- Two of these, stacked and joined, form the follower jaw of a toy-sized claw that picks up a 40 mm table-tennis ball.
- Datum: the jaw's pivot, an M3 screw. x points to the tips; the driving jaw lies toward -y.
- The driving jaw turns about x = 0, y = -16.5 and has gear teeth at its root: module 1.5, 11 to the full circle, 20 degrees. When shut, one of its teeth points straight at this pivot.
- Both jaws open 45 degrees. Shut, they meet at y = -8.25, where the driving jaw's tip face runs from x = 45.5 to 60.5.
- Small wooden keys, 8 x 3 mm in section, are pressed through both plates to join them.
- Drive torque at stall: 0.15 N m.
- 2,000 a year, in a cheap kit.

A toothed jaw with a curved grip would be dear as a machined part. As a flat outline in 3 mm MDF, the laser cuts teeth and jaw in one pass.

The grip is half an octagon, 66 mm across outside and 36 inside, so the limb is 15 mm wide. With both jaws 45 degrees open, the inner tips stand 69 mm apart and pass the ball.

Six teeth cover the travel with at least a pitch to spare at each end. Each is thinned by 0.1 mm for play, and a gap faces the driving tooth when shut. If the jaw jams, the pair of plates takes 150 / 8.25 = 18 N on one tooth, about 10 MPa at its 2.3 mm root, which MDF stands.

The pivot hole is drilled to 3.1 mm, to run closely on the screw. Two key slots, 7.9 x 2.9, lie in the middle of the limb.

The part in FreeCAD (millimetres):

```python
"""Idle jaw plate."""

import FreeCAD as App
import Part
from FreeCAD import Vector
from math import acos, cos, degrees, radians, tan

SHEET = 3
PINCH = 0.1  # a slot is so much smaller than its tab, for a press fit; SHEET is measured for each batch
SLOT = SHEET - PINCH
CLAW_X = 44  # the jaw's pivot, along x from the same zero as RING_X; only their difference counts
RING_X, RING_OUT, RING_IN = 71.5, 66, 36  # the octagon's centre, and its sizes across flats
KEY_L = 8
KEY_ANGLES = (90, 45)  # round the octagon, from the tips
MODULE, TEETH, TEETH_CUT, PRESSURE_ANGLE = 1.5, 11, 6, 20
ADDENDUM, DEDENDUM, BACKLASH = 0.9 * MODULE, 1.2 * MODULE, 0.1
CLAW_Y = MODULE * TEETH / 2
TOOTH_STEP = 360 / TEETH
DRIVE_TOOTH = TOOTH_STEP - 90  # each jaw's first tooth, half a step apart
IDLE_TOOTH = DRIVE_TOOTH + TOOTH_STEP / 2
JAW_HOLE = 3.1  # drilled, runs on the M3 screw

Z = Vector(0, 0, 1)


def polar(r, angle):
    """The point at that radius and angle about the origin."""
    return App.Rotation(Z, angle).multVec(Vector(r, 0, 0))


def sheet_slots(places, length):
    """Slots for tabs of that length."""
    length -= PINCH
    slot = Part.makeBox(length, SLOT, SHEET, Vector(-length / 2, -SLOT / 2, 0))
    return [slot.transformed(place.toMatrix()) for place in places]


def tooth():
    """One involute tooth along x; each flank is an arc through the base, pitch and tip circles, and keeps its width down to the root."""
    base = CLAW_Y * cos(radians(PRESSURE_ANGLE))

    def involute(r):
        return degrees(tan(acos(base / r)) - acos(base / r))

    def flank(r, side):
        half = TOOTH_STEP / 4 - degrees(BACKLASH / 2 / CLAW_Y) + involute(CLAW_Y) - involute(r)
        return polar(r, side * half)

    left, right = ([flank(r, side) for r in (base, CLAW_Y, CLAW_Y + ADDENDUM)] for side in (1, -1))
    root = Part.makePolygon([right[0], Vector(0, right[0].y, 0), Vector(0, left[0].y, 0), left[0]])
    outline = Part.Wire(root.Edges + [
        Part.Arc(*left).toShape(),
        Part.LineSegment(left[2], right[2]).toShape(),
        Part.Arc(*right[::-1]).toShape(),
    ])
    return Part.Face(outline).extrude(Vector(0, 0, SHEET))


def key_places():
    """The keys' middles in a jaw, each with its x along the slot."""
    centre = Vector(RING_X - CLAW_X, -CLAW_Y, 0)
    return [App.Placement(centre + polar((RING_OUT + RING_IN) / 4, angle), App.Rotation(Z, angle + 90)) for angle in KEY_ANGLES]


def jaw_plate(first_tooth):
    """Half an octagonal ring about its pivot, tips toward x, with a toothed root."""
    centre = Vector(RING_X - CLAW_X, -CLAW_Y, 0)
    outer, inner = ([centre + polar(flats / 2 / cos(radians(22.5)), 22.5 + 45 * k) for k in range(4)] for flats in (RING_OUT, RING_IN))
    way = polar(1, first_tooth)
    root = way * ((inner[3].x - inner[3].y) / (way.x - way.y))  # the inner edge runs into the first tooth
    points = [centre + Vector(RING_OUT / 2, 0, 0), *outer, Vector(0, 0, 0), root, *inner[2::-1], centre + Vector(RING_IN / 2, 0, 0)]
    ring = Part.Face(Part.makePolygon(points + points[:1])).extrude(Vector(0, 0, SHEET))
    hub = Part.makeCylinder(CLAW_Y - DEDENDUM, SHEET)
    teeth = [tooth().rotated(Vector(0, 0, 0), Z, first_tooth - k * TOOTH_STEP) for k in range(TEETH_CUT)]
    plate = ring.multiFuse([hub] + teeth).removeSplitter()
    for slot in sheet_slots(key_places(), KEY_L):
        plate = plate.cut(slot)
    return plate


jaw = jaw_plate(IDLE_TOOTH).cut(Part.makeCylinder(JAW_HOLE / 2, SHEET))

result = jaw.removeSplitter()
Part.show(result)
```
